- Holds one caster in the tip of a stool's hollow steel leg.
- Datum: the face that the caster's collar bears on; z runs up the stem.
- Caster stem: 11 mm diameter, reaching z = 22. Its collar is 15 mm across. A spring ring at z = 17, 12 mm across when free, must click in behind an edge and hold the caster when the stool is lifted.
- The caster goes in and comes out by hand, and swivels freely.
- Leg: its end, about 25 mm across inside, closes round the socket from z = 0.5 up, and a forked plate inside it starts at z = 3. Both are welded to the socket.
- Load: 805 N up through the collar at worst, on an uneven floor, offset 20 mm by the trailing wheels.
- Plated with the leg.
- 250,000 a year.

At a quarter of a million pieces, turning wastes metal and time. I head the socket cold from C10C wire: the flange is upset, the bore extruded and its end pierced. The outline has no undercut.

- **Bore:** 11.2 mm, so the stem turns with 0.2 mm of play.
- **Length:** 17 mm, so the spring ring opens at the top edge. The straight bore is 13.5 mm long and reacts the offset load with 805 × 20/13.5 = 1,190 N at each end.
- **Ramps:** the mouth opens 0.6 mm a side over 2.5 mm, which squeezes the ring on the way in. The top opens 0.5 mm over 1 mm, so a firm pull closes it again.
- **Flange:** 24.2 mm across and 3 mm thick. It fills the leg's tip and gives the forked plate a face to stand on.
- **Sleeve:** 15 mm outside, leaving a 1.9 mm wall to weld to.

The model, in FreeCAD:

```python
"""Caster socket."""

import FreeCAD as App
import Part
from FreeCAD import Vector

STEM_D = 11
SOCKET_D, SOCKET_BORE, SOCKET_L, SOCKET_FLANGE_D, SOCKET_FLANGE_T = 15, STEM_D + 0.2, 17, 24.2, 3
SOCKET_LEAD_IN = (0.6, 2.5)
SOCKET_LEAD_OUT = (0.5, 1)


def turned(*points):
    """A round piece from its (radius, z) outline."""
    outline = [Vector(r, 0, z) for r, z in points]
    face = Part.Face(Part.makePolygon(outline + outline[:1]))
    return face.revolve(Vector(0, 0, 0), Vector(0, 0, 1), 360)


SOCKET_OUTLINE = [(SOCKET_BORE / 2, SOCKET_LEAD_IN[1]), (SOCKET_BORE / 2 + SOCKET_LEAD_IN[0], 0), (SOCKET_FLANGE_D / 2, 0), (SOCKET_FLANGE_D / 2, SOCKET_FLANGE_T),
                  (SOCKET_D / 2 + 0.3, SOCKET_FLANGE_T), (SOCKET_D / 2, SOCKET_FLANGE_T + 0.3), (SOCKET_D / 2, SOCKET_L),
                  (SOCKET_BORE / 2 + SOCKET_LEAD_OUT[0], SOCKET_L), (SOCKET_BORE / 2, SOCKET_L - SOCKET_LEAD_OUT[1])]

result = turned(*SOCKET_OUTLINE)
Part.show(result)
```
